The little finger of a robotic hand stands on a palm segment that rolls 30° forward about an axis along the hand; its back needs a cover, 500 a year. From that axis, the segment's frame ends 1.5 mm forward, the palm's back lies 14 mm behind, and the fixed palm's side stands 5.3 mm toward the thumb and reaches about 13.2 mm behind. The finger's knuckle lies 9.2 mm to the other side, 65.5 mm above the wrist and tilted 9° outward, on a module 13.2 mm wide whose back, 8 mm behind the axis, has two M1.6 threads 10.8 mm apart and 10.5 mm below the knuckle; the cover must stop the roll 2° behind zero at 1.0 N m, and stop the knuckle, whose link has a flat back 10 mm behind its axis, at 13° backward and the same torque. The roll drive's middle lies 34 mm above the wrist; its head reaches 8.6 mm from the axis, between two cheeks of the segment that stand 14.8 mm apart and reach 4.2 mm behind the axis. Below the segment, the fixed palm's heel ends 24.2 mm above the wrist.

Besides closing the back, this cover is the end stop of two joints, so it is metal: 6061-T6, milled from one piece.

For the roll, a lug reaches to 0.45 mm from the fixed palm's edge. About 13 mm behind the axis, 2° is 0.45 mm, and 1.0 N m gives about 80 N on the lug. Elsewhere the side stands 3.7 mm clear of the palm.

For the knuckle, a tab reaches 7.2 mm above its axis, with a rebate inside at 11.95 mm. A flat back at 10 mm, tilted by 13°, stands at (10 + 7.2 sin 13°) / cos 13° = 11.9 mm there, so it lands in the rebate. It touches 9.7 mm along the link's back from the axis, where 1.0 N m gives about 100 N. At the posts, 16 mm below, that bends the cover's floor, 17 mm wide and 2.4 mm thick, with about 100 MPa; 6061-T6 yields at 240 MPa or more.

Two posts stand on the module's back. Each is 4 mm thick between module and screw head, and the heads are sunk. The inside is hollowed round the roll drive and the knuckle module, and a shallow valley continues the relief of the palm's back.

The model, in CadQuery:

```python
"""Segment cover. x runs toward the thumb, y out of the hand's back and z from the wrist to the fingertips; the roll axis stands at x = -26.3, y = 0."""

import math
import cadquery as cq

KNUCKLES = {"index": (27.5, 77.5, 3.5), "middle": (7, 88, 0), "ring": (-14, 81, -3.5), "little": (-35.5, 65.5, -9)}  # x, z, fan angle
ROLL_X, ROLL_Z = -26.3, 34  # little-finger roll axis and the middle of its module
M16_CLEAR = 1.8
HEAD_SEAT_D = 2.6
LARGE_BACK = 8
LARGE_FACE = 9.1  # shoulder for the reducer
MODULE_HALF = 6.6
CHEEK_X = 7.4
DRIVE_LENGTH = 11.1
LARGE_TAIL = LARGE_FACE + DRIVE_LENGTH
BACK_HOLE = (5.4, 10.5, 4.6, 5.2)
PALM = ((-2, -26, 27.8, -17.3, 10, 10), (6, -30.5, 31.4, -15.6, 10, 9.5), (16, -34.8, 37, -13.5, 9, 6), (25, -37.4, 37.8, -11.4, 7, 4.5),
        (30, -38.6, 37.9, -11, 5.5, 4.5), (34, -39.4, 37.8, -11, 4.5, 4.5), (40, -40.4, 37.2, -11, 3.5, 4.5), (47, -41.4, 34.8, -11, 3, 4.5), (56, -42.8, 35.5, -11, 2.5, 4.5),
        (70, -45, 36.6, -11, 2.5, 4.5), (98, -46, 37.4, -11, 2.5, 4.5))
PALM_BACK = 14
SEAM_Y = -1.5
FLOOR_Y = -8
COVER_FLOOR = 11.6
PALM_SIDE = -21
SEGMENT_SIDE = -24.7
SEGMENT_FOOT = 24.8
WEB_HALF = 5
WEB_Y = 4.2
ROLL_STOP_X, ROLL_STOP_Z, ROLL_STOP_RAMP = PALM_SIDE - 0.45, (51, 56), 4  # the lug lands on the fixed palm's side, 2 degrees behind the roll's range
EDGE_DROP = {"index": 10.5, "middle": 9.5, "ring": 10.3, "little": 10.3}  # the palm's front edge, below each knuckle
SIDE_RISE = 7  # the side wall's top edge climbs so much from front to back
TAB_RISE, TAB_HALF, TAB_R = 7.2, 9.3, 4  # the cover's tab over the knuckle: height above its axis, half width toward the thumb, corner radius
TAB_STOP_Y, TAB_STOP_HALF, TAB_STOP_Z = 11.95, 7.8, 5  # a rebate inside each tab stops the knuckle 2 degrees behind its range
BRACKET_DROP = {1: 5.6, -1: 7.3}
VALLEYS, VALLEY_R, VALLEY_DEPTH, VALLEY_START = ((17.5, 12), (-3.5, -2), (-23.5, -16)), 15, 1.3, 10  # x at the knuckles and at the wrist
COVER_SEAT = 12


def outline(plane, *corners):
    """A closed wire on a workplane through corners (u, v) or (u, v, radius)."""
    points = [cq.Vector(c[0], c[1]) for c in corners]
    for k, here in enumerate(points):
        back, ahead = (points[k - 1] - here).normalized(), (points[(k + 1) % len(points)] - here).normalized()
        radius, half = corners[k][2] if len(corners[k]) > 2 else 0, back.getAngle(ahead) / 2
        reach = radius / math.tan(half)
        start = here + back * reach
        plane = plane.lineTo(start.x, start.y) if k else plane.moveTo(start.x, start.y)
        if radius:
            crown = here + (back + ahead).normalized() * (radius / math.sin(half) - radius)
            end = here + ahead * reach
            plane = plane.threePointArc((crown.x, crown.y), (end.x, end.y))
    return plane.close()


def box(u0, u1, v0, v1, radius=0):
    return (u0, v0, radius), (u1, v0, radius), (u1, v1, radius), (u0, v1, radius)


def prism(start, end, *corners):
    """Extrudes an outline, drawn in (x, z), along y from one level to another."""
    return outline(cq.Workplane("XZ", origin=(0, start, 0)), *corners).extrude(start - end)


def drill(start, end, diameter, *spots):
    return cq.Workplane("XZ", origin=(0, start, 0)).pushPoints(spots).circle(diameter / 2).extrude(start - end)


def between(rows, at):
    """A row on the curves that pass through the given rows and never overshoot them."""
    steps = [b[0] - a[0] for a, b in zip(rows, rows[1:])]
    rates = [[(v - u) / h for u, v in zip(a, b)] for a, b, h in zip(rows, rows[1:], steps)]
    slopes = [rates[0], *([2 * p * q / (p + q) if p * q > 0 else 0 for p, q in zip(a, b)] for a, b in zip(rates, rates[1:])), rates[-1]]
    k = max([0] + [i for i in range(len(steps)) if rows[i][0] <= at])
    h = steps[k]
    t = (at - rows[k][0]) / h
    return [(1 + 2 * t) * (1 - t) ** 2 * a + t * (1 - t) ** 2 * h * p + t * t * (3 - 2 * t) * b + t * t * (t - 1) * h * q
            for a, b, p, q in zip(rows[k], rows[k + 1], slopes[k], slopes[k + 1])]


def at_knuckle(finger, across, along, *radius):
    """(x, z) of a point given from a knuckle, across and along its finger."""
    x, z, fan = KNUCKLES[finger]
    s, c = math.sin(math.radians(fan)), math.cos(math.radians(fan))
    return (x + across * c + along * s, z - across * s + along * c, *radius)


def knuckle_box(finger, x0, x1, z0, z1, radius=0):
    return [at_knuckle(finger, x, z, radius) for x, z in ((x0, z0), (x1, z0), (x1, z1), (x0, z1))]


def palm_row(z):
    return between(PALM, z)[1:]


def palm_body():
    """The smooth solid that frame, covers and pads are cut from."""
    sections = []
    for z in range(PALM[0][0], PALM[-1][0] + 1, 4):
        x0, x1, front, front_r, back_r = palm_row(z)
        section = outline(cq.Workplane("XY", origin=(0, 0, z)),
                          (x0, front, front_r), (x1, front, front_r), (x1, PALM_BACK, back_r), (x0, PALM_BACK, back_r))
        sections.append(section.val())
    return cq.Workplane(obj=cq.Solid.makeLoft(sections))


def side_slope(finger):
    """Seen from the side: all above a side wall's sloping top edge, and in front of the cover's tab."""
    z = at_knuckle(finger, 9 if finger == "index" else -7, -EDGE_DROP[finger])[1]
    return (-20, z), (FLOOR_Y - 2, z), (COVER_FLOOR - 2, z + SIDE_RISE), (COVER_FLOOR, z + SIDE_RISE + 3), (COVER_FLOOR, 110), (-20, 110)


SEGMENT_POSTS = (("little", -1), ("little", 1))
SEGMENT_SCREWS = [at_knuckle(finger, side * BACK_HOLE[0], -BACK_HOLE[1]) for finger, side in SEGMENT_POSTS]


def post(finger, side):
    """Seen from the seam: a cover's post on the knuckle module, lengthened outward."""
    x, z = BACK_HOLE[:2]
    return knuckle_box(finger, side * (x - 1.7), side * (x + 6), -z - 1.7, -z + 1.7, 1.6)


def valley(top, foot):
    """A hollow between the ridges on the back; it fades toward the wrist."""
    start = cq.Vector(foot, PALM_BACK + VALLEY_R, VALLEY_START)
    way = cq.Vector(top, PALM_BACK + VALLEY_R - VALLEY_DEPTH, 80) - start
    return cq.Workplane(obj=cq.Solid.makeCylinder(VALLEY_R, 110, start - way.normalized() * 10, way))


def tab_stop(finger):
    """Seen from the seam: the rebate on which the knuckle lands."""
    return knuckle_box(finger, -TAB_STOP_HALF, TAB_STOP_HALF, TAB_STOP_Z, TAB_RISE + 3, 1.6)


rise, half, (low, high) = TAB_RISE, TAB_HALF, ROLL_STOP_Z
lug = (SEGMENT_SIDE, low - ROLL_STOP_RAMP, 4), (ROLL_STOP_X, low, 2), (ROLL_STOP_X, high, 2), (SEGMENT_SIDE, high + ROLL_STOP_RAMP, 4)
tab = ((-60, SEGMENT_FOOT), (SEGMENT_SIDE, SEGMENT_FOOT), *lug, at_knuckle("little", half, rise, TAB_R), at_knuckle("little", -8.4, rise, TAB_R),
       at_knuckle("little", -12, -10), (-60, 50))

hollow = (
    outline(cq.Workplane("YZ", origin=(-60, 0, 0)), *side_slope("little")).extrude(60)
    .union(prism(SEAM_Y, COVER_FLOOR - 1.4, (ROLL_X - 9, ROLL_Z - CHEEK_X, 2), (0, ROLL_Z - CHEEK_X), (0, 70), at_knuckle("little", -MODULE_HALF - 0.1, 5),
                 at_knuckle("little", -MODULE_HALF - 0.1, -LARGE_TAIL - 1.6, 1.5), (ROLL_X - 9, ROLL_Z + CHEEK_X, 2)))
    .union(prism(SEAM_Y, COVER_FLOOR, *knuckle_box("little", -5.5, 20, -8.5, 20, 1.5)))
    .union(prism(LARGE_BACK, TAB_STOP_Y, *tab_stop("little")))
    .union(prism(SEAM_Y, BRACKET_DROP[-1], *knuckle_box("little", -12, 0, -BRACKET_DROP[-1], 20)))
    .union(prism(SEAM_Y, WEB_Y + 0.2, *box(ROLL_X - WEB_HALF - 0.2, 0, SEGMENT_FOOT - 2, ROLL_Z)))
)
for finger, side in SEGMENT_POSTS:
    hollow = hollow.cut(prism(LARGE_BACK, COVER_FLOOR, *post(finger, side)))

result = (
    palm_body()
    .intersect(prism(SEAM_Y, 20, *tab))
    .cut(valley(*VALLEYS[2]))
    .cut(hollow)
    .cut(drill(20, COVER_SEAT, HEAD_SEAT_D, *SEGMENT_SCREWS))
    .cut(drill(COVER_SEAT, LARGE_BACK, M16_CLEAR, *SEGMENT_SCREWS))
)
```
